- Needed: the large gear that turns the lower roll of a hand-cranked rolling mill, at 3.8 to 4.2 crank turns per roll turn.
- Datum: the outer face of a 54 mm gear that sits next to it on the same stub. An equal gear, flush with that face, turns on a parallel axis 43 mm above.
- Pinion: module 1.5, 10 teeth, 20°, profile shift +0.4. Its axis is 37.5 mm below, and its teeth run from 0.5 to 17 mm.
- Stub: 18.97 mm, ending at 16.8 mm, with a 6 × 6 key. A 22 mm washer and a screw clamp the wheel.
- Room: a 22 mm washer on the upper axis, and a bracket with a 32 mm radius around the wheel. The bracket's web is at 17.5 mm.
- Torque: 56 N m in use, 126 N m with the crank jammed. Greased, under a cover.
- 2,000 a year.

Both 39 and 40 teeth suit the ratio and the centre distance. I take 39, because it shares no factor with 10, so every tooth meets every other and wear spreads. A shift of +0.1 then gives 1.5 × (24.5 + 0.5) = 37.5 mm. The tips are 61.8 mm across and clear both the upper washer and the bracket by 1.1 mm.

The upper 54 mm gear overlaps this wheel seen from the end. A hub 1 mm high and 30 mm across therefore holds the teeth off its face. The teeth are 16 mm wide and the whole wheel 17, which leaves 0.2 mm for the washer to clamp.

A tooth carries 56/0.02925 = 1.9 kN in use and 4.3 kN when jammed. That calls for a hard flank on a tough core: 16MnCr5, turned, broached, hobbed and case-hardened to 58 HRC, with the bore ground afterwards.

The model, in FreeCAD:

```python
"""Reduction wheel."""

from math import acos, atan2, cos, hypot, pi, radians, sin, sqrt, tan
import FreeCAD as App
import Part
from FreeCAD import Vector

EDGE = 0.5  # chamfer on turned ends
STUB_D = 19
KEY = 6
KEY_RISE = 2.8
KEYWAY_R = 0.5
WHEEL = (1.5, 39, 0.1, 0.06)
WHEEL_W, WHEEL_HUB, WHEEL_HUB_D = 16, 1, 30
Z = Vector(0, 0, 1)


def tip_d(module, teeth, shift, backlash):
    return module * (teeth + 2 + 2 * shift)


def spline(points):
    curve = Part.BSplineCurve()
    curve.interpolate(points)
    return curve


def tooth_gaps(module, teeth, shift, backlash, width):
    """Involute gaps at 20 degrees, with a tooth on +x."""
    pressure, pitch = radians(20), module * teeth / 2
    base, root, out = pitch * cos(pressure), pitch + module * (shift - 1.25), pitch + module * (shift + 1.1)
    # where the involute leaves the base circle
    origin = (module * (pi / 2 - 2 * shift * tan(pressure)) + backlash) / (2 * pitch) - tan(pressure) + pressure

    def flank(r):
        roll = acos(base / r)
        turn = origin + tan(roll) - roll
        return Vector(r * cos(turn), r * sin(turn), 0)

    # root fillet, tangent to the root circle and the involute
    fillet = 0.42 * module
    reach = sqrt((root + fillet) ** 2 - base**2)
    start = hypot(base, reach - fillet)
    normal = origin + (reach - fillet) / base
    centre = normal - atan2(reach, base)
    middle = (normal + centre + 1.5 * pi) / 2
    fillet_x = (root + fillet) * cos(centre) + fillet * cos(middle)
    fillet_y = (root + fillet) * sin(centre) + fillet * sin(middle)
    root_x, root_y = root * cos(centre), root * sin(centre)

    side = [flank(start + (out - start) * (k / 5) ** 1.5) for k in range(6)]
    other_side = [Vector(p.x, -p.y, 0) for p in reversed(side)]
    root_start, root_end = Vector(root_x, root_y, 0), Vector(root_x, -root_y, 0)
    peak = Vector(out + module, 0, 0)
    outline = [
        Part.Arc(root_start, Vector(fillet_x, fillet_y, 0), side[0]),
        spline(side),
        Part.LineSegment(side[-1], peak),
        Part.LineSegment(peak, other_side[0]),
        spline(other_side),
        Part.Arc(other_side[-1], Vector(fillet_x, -fillet_y, 0), root_end),
        Part.Arc(root_end, Vector(root, 0, 0), root_start),
    ]
    gap = Part.Face(Part.Wire([curve.toShape() for curve in outline])).extrude(Z * width)
    return [gap.rotated(Vector(), Z, (k + 0.5) * 360 / teeth) for k in range(teeth)]


def hub_keyway(width):
    keyway = Part.makeBox(STUB_D / 2 + KEY_RISE, KEY, width, Vector(0, -KEY / 2, 0))
    corners = [
        e for e in keyway.Edges
        if e.CenterOfMass.x > STUB_D / 2 and abs(e.tangentAt(e.FirstParameter).z) > 0.5
    ]
    return keyway.makeFillet(KEYWAY_R, corners)


tip, width = tip_d(*WHEEL), WHEEL_HUB + WHEEL_W
profile = [
    (STUB_D / 2 + EDGE, 0),
    (WHEEL_HUB_D / 2, 0),
    (WHEEL_HUB_D / 2, WHEEL_HUB),
    (tip / 2 - EDGE, WHEEL_HUB),
    (tip / 2, WHEEL_HUB + EDGE),
    (tip / 2, width - EDGE),
    (tip / 2 - EDGE, width),
    (STUB_D / 2 + 0.3, width),
    (STUB_D / 2, width - 0.3),
    (STUB_D / 2, EDGE),
]
points = [Vector(r, 0, z) for r, z in profile]
blank = Part.Face(Part.makePolygon(points + points[:1])).revolve(Vector(), Z, 360)
# turn the seam into a tooth gap, so that no tooth tip is split
blank = blank.rotated(Vector(), Z, 180 / WHEEL[1])
wheel = blank.cut(hub_keyway(width)).cut(tooth_gaps(*WHEEL, width))

result = wheel
Part.show(result)
```
